- Holds a green status lamp in the front plate of a power supply, so that it shows from the aisle.
- Lamp: standard 3 mm LED, 5.2 long over its dome and flange; the flange is 3.8 across and 1 thick. It is pushed in from behind, with its leads to the rear.
- Plate: 0.8 steel with a 4.4 hole. The holder goes in from the front.
- From the hole's centre, 3.5 of plate is free above and 4.1 below, where the mains inlet's rim begins. Directly behind the plate, the underside of the case's cover is 2.7 above the hole's centre.
- Both lamp and holder must stay put without tools or glue when the leads are tugged lightly.
- Warm, dry air; 200,000 a year.

Two snaps in one piece of rubber meet the no-tools demand: holder into plate, then lamp into holder. EPDM is soft enough for both, and for stripping the undercuts from a simple mould that parts at the plate's face.

The front flange is 5.8 across and 1 high, so it covers the hole's edge and stays clear of the inlet. Behind the plate a 5.2 barb, 0.4 larger than the hole all round, holds it. Its top is 0.1 under the cover, so it can't grow. The barb's rear edge is rounded to lead it in.

The bore is 2.9 and grips the 3 mm lamp. At the rear, a groove 3.8 across and 1 long takes the lamp's flange, and a 3.2 lip closes behind it. The groove starts 2.4 behind the plate's front face, which puts the dome's tip about 0.8 in front of the holder, where it can be seen from the side.

The model, in CadQuery:

```python
"""Lamp holder, about the hole's centre on the plate's front face. z points out of the front; HOLDER_Y counts back from that face."""

import cadquery as cq

T = 0.8
HOLDER_D = 5.8
HOLDER_HOLE = 4.4
HOLDER_Y = (-1, 2.4)
LAMP_FLANGE = (3.8, 1)

bore, neck, nose, rear = 1.45, HOLDER_HOLE / 2, -HOLDER_Y[0], -HOLDER_Y[1]  # grips a 3 mm lamp
barb, groove, lip = neck + 0.4, LAMP_FLANGE[0] / 2, rear - LAMP_FLANGE[1]  # a lip closes behind the lamp's flange

result = (
    cq.Workplane("XZ")
    .moveTo(bore, nose)
    .lineTo(HOLDER_D / 2 - 0.3, nose)
    .tangentArcPoint((HOLDER_D / 2, nose - 0.3), relative=False)
    .lineTo(HOLDER_D / 2, 0)
    .lineTo(neck, 0)
    .lineTo(neck, -T)
    .lineTo(barb, -T)
    .lineTo(barb, lip - 1 + 0.6)
    .tangentArcPoint((barb - 0.6, lip - 1), relative=False)
    .lineTo(groove - 0.3, lip - 1)
    .lineTo(groove - 0.3, lip)
    .lineTo(groove, lip)
    .lineTo(groove, rear)
    .lineTo(bore, rear)
    .close()
    .revolve(360, (0, 0, 0), (0, 1, 0))
)
```
